This is the side wall of a control cabinet with the service door in it; 300 a year. Heights are from the floor, x from the machine's main axis.

The wall closes the end of a bent 2 mm roof-and-back skin and is welded inside it. The skin's inner line starts at x 131.5, 932 mm high, climbs to a ridge at x 520, 1,130 high, falls to 925 at x 1,083 and drops to the deck at 194. The ridge is rounded to 80 mm and the eave to 120. The wall's outer face is 362 mm from the centre plane.

The door leaf is 594 x 554 mm, centred at x 610, height 588. It closes on a frame behind the wall and must not touch the wall itself. The deck has M8 weld nuts 380 mm from the centre plane at x 180, 395, 610, 825 and 1,040. Fitters must reach those bolts with the cabinet closed.

Bolts that can be reached from outside call for a foot that turns outward. So the wall and its foot are one 2 mm sheet, laser-cut and folded once, with an inner radius of 2 mm. The flange reaches 35 mm beyond the outer face, which puts the bolt line 18 mm out, with room for a washer and a socket. Its five holes are 10 mm for M8, so a welded shell still drops onto its nuts when it is a millimetre out.

The door opening is 600 x 560 mm, 3 mm clear of the leaf all round, with 3 mm corners. It leaves more than 110 mm of sheet below it and 170 at its sides, enough to carry a frame and hinges on the inside.

The upper outline follows the skin's inner line, radii included, so the seam can be welded without filler pieces. S235 welds easily and takes the same powder coat as the skin.

The model, in build123d:

```python
"""Door side."""

import math
from types import SimpleNamespace as Sizes
from build123d import *

DRILL_POINT = 118
RAIL = 80
BEAM_H = 110
DECK_T = 4
DECK = BEAM_H + RAIL + DECK_T
CABINET_W, SHEET = 724, 2
NOSE_CENTRE, NOSE_R = (-150, 445), 308
FRONT_SLOPE, REAR_SLOPE = 27, 20
RIDGE_X, RIDGE_R, BACK_X, BACK_R = 520, 80, 1085, 120
SEAM_X, SEAM_GAP = 130, 3
FOOT_FLANGE, FOOT_BOLT_Y = 35, 380
REAR_BOLTS = [180 + 215 * k for k in range(5)]
DOOR_X = 310
DOOR_Z = 308
DOOR_W = 600
DOOR_H = 560
X, Y, Z = Vector(1, 0, 0), Vector(0, 1, 0), Vector(0, 0, 1)
CUT = Mode.SUBTRACT


def sin(a):
    return math.sin(math.radians(a))


def cos(a):
    return math.cos(math.radians(a))


def tan(a):
    return math.tan(math.radians(a))


def outline(points, plane=Plane.XY):
    with BuildSketch(plane) as sketch:
        with BuildLine():
            Polyline(*points, close=True)
        make_face()
    return sketch.sketch


def half_section(points):
    """Radius and height, to be revolved about z."""
    return outline(points, Plane.XZ)


def folded(points, t, radii, plane=Plane.XY):
    """The section of a sheet that lies left of a path, with these inner bend radii."""
    path = [Vector(p) for p in points]
    left = [Z.cross(b - a).normalized() for a, b in zip(path, path[1:])]
    other = [p + (m + n) * (t / (1 + m.dot(n))) for p, m, n in zip(path, left[:1] + left, left + left[-1:])]
    with BuildSketch(plane) as sketch:
        with BuildLine():
            Polyline(*path, *other[::-1], close=True)
        make_face()
        for k, r in enumerate(radii, 1):
            outer, inner = (path, other) if left[k - 1].cross(left[k]).Z > 0 else (other, path)
            fillet(sketch.vertices().sort_by_distance(inner[k])[0], r)
            fillet(sketch.vertices().sort_by_distance(outer[k])[0], r + t)
    return sketch.sketch


def drilled(spots, way, d, depth, **more):
    """Holes that enter at the spots and run along the way."""
    return Sizes(**{**dict(spots=[Vector(p) for p in spots], way=way, d=d, depth=depth, through=True, tap=0, ream=0, size_depth=depth, sink=None, cone=0), **more})


def make_holes(*sets):
    """Cuts sets of holes into the piece that is being built."""
    for h in sets:
        r = (h.tap or h.ream or h.d) / 2
        mouth = [(h.sink[0] / 2, 0), (h.sink[0] / 2, -h.sink[1]), (r, -h.sink[1])] if h.sink else [(h.cone / 2, 0), (r, r - h.cone / 2)] if h.cone else [(r, 0)]
        rest = [(h.d / 2, -h.size_depth), (h.d / 2, -h.depth)] if h.size_depth < h.depth else []
        end = [*rest, (0, -h.depth - (0 if h.through else h.d / 2 / tan(DRILL_POINT / 2)))]
        tool = Solid.revolve(half_section([(0, 0), *mouth, (r, -h.size_depth), *end]).face(), 360, Axis.Z)
        with Locations(*[Location(Plane(p, z_dir=-h.way)) for p in h.spots]):
            add(tool, mode=CUT)


HALF_W = CABINET_W / 2
SIDE_FROM = DECK + 2 * SHEET  # where the foot flange's bend ends


def nose_point(angle, inset=0):
    return NOSE_CENTRE[0] + (NOSE_R - inset) * cos(angle), NOSE_CENTRE[1] + (NOSE_R - inset) * sin(angle)


ROOF_X, ROOF_Z = nose_point(90 + FRONT_SLOPE)
ROOF = Plane((ROOF_X, 0, ROOF_Z), x_dir=(cos(FRONT_SLOPE), 0, sin(FRONT_SLOPE)), z_dir=(-sin(FRONT_SLOPE), 0, cos(FRONT_SLOPE)))
NEAR = Plane((0, -HALF_W, 0), x_dir=X, z_dir=-Y)
REAR_START = SEAM_X + SEAM_GAP / 2


def up_roof(x, inset=0):
    """How far up the front slope x lies, at this depth under the skin."""
    return (x - ROOF_X - inset * sin(FRONT_SLOPE)) / cos(FRONT_SLOPE)


def roof_point(x, inset=0):
    p = ROOF.from_local_coords((up_roof(x, inset), 0, -inset))
    return p.X, p.Z


def side_plane(side):
    """The side panel's middle plane; side -1 has the door."""
    return Plane((0, side * (HALF_W - SHEET / 2), 0), x_dir=X, z_dir=-Y)


def add_foot_flange(side, x0, x1, bolt_xs):
    path = [(side * (HALF_W - SHEET), SIDE_FROM + 1), (side * (HALF_W - SHEET), DECK), (side * (HALF_W + FOOT_FLANGE), DECK)]
    extrude(folded(path[::side], SHEET, [SHEET], Plane.YZ.offset(x0)), x1 - x0, dir=X)
    make_holes(drilled([(x, side * FOOT_BOLT_Y, DECK + SHEET) for x in bolt_xs], -Z, 10, SHEET))


def rear_side_outline(side):
    back = BACK_X - SHEET
    ridge_x = RIDGE_X + SHEET * (1 / cos(FRONT_SLOPE) - 1 / cos(REAR_SLOPE)) / (tan(FRONT_SLOPE) + tan(REAR_SLOPE))
    ridge = roof_point(ridge_x, SHEET)
    eave = (back, ridge[1] - (back - ridge_x) * tan(REAR_SLOPE))
    with BuildSketch(side_plane(side)) as sketch:
        Polygon((REAR_START, SIDE_FROM), (back, SIDE_FROM), eave, ridge, roof_point(REAR_START, SHEET), align=None)
        fillet(sketch.vertices().sort_by_distance(ridge)[0], RIDGE_R)
        fillet(sketch.vertices().sort_by_distance(eave)[0], BACK_R)
    return sketch.sketch


with BuildPart() as panel:
    extrude(rear_side_outline(-1), SHEET / 2, both=True)
    with BuildSketch(NEAR):
        with Locations((DOOR_X + DOOR_W / 2, DOOR_Z + DOOR_H / 2)):
            RectangleRounded(DOOR_W, DOOR_H, 3)
    extrude(amount=-SHEET, mode=CUT)
    add_foot_flange(-1, REAR_START, BACK_X - SHEET, REAR_BOLTS)

result = panel.part
```
